Inside an electric leg, this piece joins a ball nut to the rod and slides in a greased 100 mm bore. Datum: the nut's flange face, z toward the rod. The nut's body is 63 mm across and 69 long, with M8 screws on a 39 mm radius at 15, 45, 135, 165, 195, 225, 315 and 345°, and a grease hole at 180°, z = 25.5, where the parked leg's service port also lies. The rod's last 20 mm carry an M60 × 2 thread, 16 mm long, and a 4 mm relief at the shoulder. Two guide bands, 10 × 1.5 mm, and two keys with 22 × 16 mm feet, bottoming at 42 mm radius at 90 and 270°, guide it; the keys need grease too. It carries a ring magnet of 87 mm bore, 6 mm high, then a 3 mm washer and a buffer of 68 mm bore, 55 mm high, that squeezes 22 mm at 44 kN. The rod's force is 10 kN, the torque 36 N m. Make 72 a year.

Nearly every surface is round about the screw, so the carrier is turned, with only the key seats and holes milled. 7075-T6 keeps the moving mass low and is strong in the threads.

The body is 99 mm across and 90 long. The nut fills a 70 mm deep socket, and the rod screws into the last 20 mm. Beside the nut's end the neck is only 3.25 mm thick: 10,000 N / 677 mm² = 15 MPa.

The neck is 69.5 mm across, so the buffer stretches over it and stays put. The washer rests on a shoulder at z = 58, and the buffer starts at 61. Squeezed to 33 mm it still stands 4 mm past the carrier's end, so metal never strikes.

The bands lie at z = 3 and 38 with the key seats between them. A sunk nipple at 180° feeds a groove round the nut's body, and 2 mm holes lead on from it to both keys.

The part in FreeCAD (millimetres):

```python
"""Nut carrier."""

import math

import FreeCAD as App
import Part
from FreeCAD import Vector

KEY_W = 16
KEY_FOOT = 22
KEY_Z = 25.5
KEY_SIDES = (-1, 1)
KEY_IN = 42
BUFFER_H = 55
BUFFER_TRAVEL = 22
BUFFER_GRIP = 1.5
UPPER_BUFFER_BORE = 68
NECK_GAP = 4  # left between the carrier's end and the end of the bore when the buffer is squeezed by its full travel; within 2 of these it fills its room
BUFFER_WASHER_T = 3
NUT_D = 63
NUT_BOLT_R, NUT_BOLT_ANGLES = 39, (15, 45, 135, 165, 195, 225, 315, 345)
CARRIER_D, CARRIER_L, CARRIER_SOCKET = 99, 90, 70
NIPPLE_SINK_D = 12
NIPPLE_SINK = 4
GREASE_RING_D, GREASE_RING_W, KEY_WAY_D = 66, 3, 2  # the groove round the nut: diameter and width; the bore of the ways from it to both keys
BUFFER_SEAT = CARRIER_L + NECK_GAP + BUFFER_TRAVEL - BUFFER_H
WASHER_SEAT = BUFFER_SEAT - BUFFER_WASHER_T
BAND_ROOT, BAND_W, BANDS_Z, MAGNET_BORE, MAGNET_H = 96.8, 10, (3, 38), 87, 7
ROD_THREAD = 60
X, Y, Z = Vector(1, 0, 0), Vector(0, 1, 0), Vector(0, 0, 1)
PITCH = {3: 0.5, 4: 0.7, 5: 0.8, 6: 1, 8: 1.25, 10: 1.5, 12: 1.75}


def polar(r, angle):
    """The point r out along the angle."""
    a = math.radians(angle)
    return Vector(r * math.cos(a), r * math.sin(a), 0)


def half_section(points):
    """Half of a round piece, as (radius, z), to be revolved about z."""
    corners = [Vector(r, 0, z) for r, z in points]
    return Part.Face(Part.makePolygon(corners + corners[:1]))


def drilled(at, along, d, depth):
    return Part.makeCylinder(d / 2, depth, at, along)


def tapped(at, along, size, length, depth=None):
    """A tapped hole; a blind one is drilled three pitches deeper than its thread."""
    pitch = PITCH[size]
    drill = drilled(at, along, round((size - pitch) * 20 + 0.01) / 20, depth or length + 3 * pitch)
    return drill.fuse(drilled(at, along, size, length)).removeSplitter()


def carrier_profile():
    r, step, neck = CARRIER_D / 2, (MAGNET_BORE - 0.1) / 2, (UPPER_BUFFER_BORE + BUFFER_GRIP) / 2
    return [(NUT_D / 2 + 0.5, 0), (r - 1, 0), (r, 1), (r, WASHER_SEAT - MAGNET_H), (step, WASHER_SEAT - MAGNET_H), (step, WASHER_SEAT - 0.5), (step - 0.5, WASHER_SEAT),
            (neck, WASHER_SEAT), (neck, CARRIER_L - 2), (neck - 1, CARRIER_L),
            (ROD_THREAD / 2, CARRIER_L), (ROD_THREAD / 2, CARRIER_SOCKET), (NUT_D / 2, CARRIER_SOCKET), (NUT_D / 2, 0.5)]


NUT_BOLTS = [polar(NUT_BOLT_R, a) for a in NUT_BOLT_ANGLES]


def carrier_holes():
    return [tapped(p, Z, 8, 18) for p in NUT_BOLTS]


def grease_way():
    """A sunk nipple, which lies behind the barrel's plug when the leg is parked, and its drilling to the nut."""
    mouth = Vector(-CARRIER_D / 2, 0, KEY_Z)
    return [drilled(mouth, X, NIPPLE_SINK_D, NIPPLE_SINK),
            tapped(mouth + X * NIPPLE_SINK, X, 6, 8, depth=(CARRIER_D - NUT_D) / 2 - NIPPLE_SINK + 1)]


def key_grease_ways():
    return [drilled(Vector(0, side * KEY_IN, KEY_Z), Y * -side, KEY_WAY_D, KEY_IN - NUT_D / 2) for side in KEY_SIDES]


def key_seat(side):
    y, r, c = side * KEY_IN, KEY_W / 2, (KEY_FOOT - KEY_W) / 2
    low_left, high_left = Vector(-r, y, KEY_Z - c), Vector(-r, y, KEY_Z + c)
    low_right, high_right = Vector(r, y, KEY_Z - c), Vector(r, y, KEY_Z + c)
    top, bottom = Vector(0, y, KEY_Z + KEY_FOOT / 2), Vector(0, y, KEY_Z - KEY_FOOT / 2)
    return Part.Face(Part.Wire([
        Part.LineSegment(low_left, high_left).toShape(),
        Part.Arc(high_left, top, high_right).toShape(),
        Part.LineSegment(high_right, low_right).toShape(),
        Part.Arc(low_right, bottom, low_left).toShape(),
    ]))


carrier = half_section(carrier_profile()).revolve(Vector(0, 0, 0), Z, 360)
for z in BANDS_Z:
    band = half_section([(BAND_ROOT / 2, z), (CARRIER_D, z), (CARRIER_D, z + BAND_W), (BAND_ROOT / 2, z + BAND_W)])
    carrier = carrier.cut(band.revolve(Vector(0, 0, 0), Z, 360))
carrier = carrier.cut(Part.makeCylinder(GREASE_RING_D / 2, GREASE_RING_W, Vector(0, 0, KEY_Z - GREASE_RING_W / 2)))
for side in KEY_SIDES:
    carrier = carrier.cut(key_seat(side).extrude(Y * (side * KEY_W)))
for hole in carrier_holes() + grease_way() + key_grease_ways():
    carrier = carrier.cut(hole)

result = carrier.removeSplitter()
Part.show(result)
```
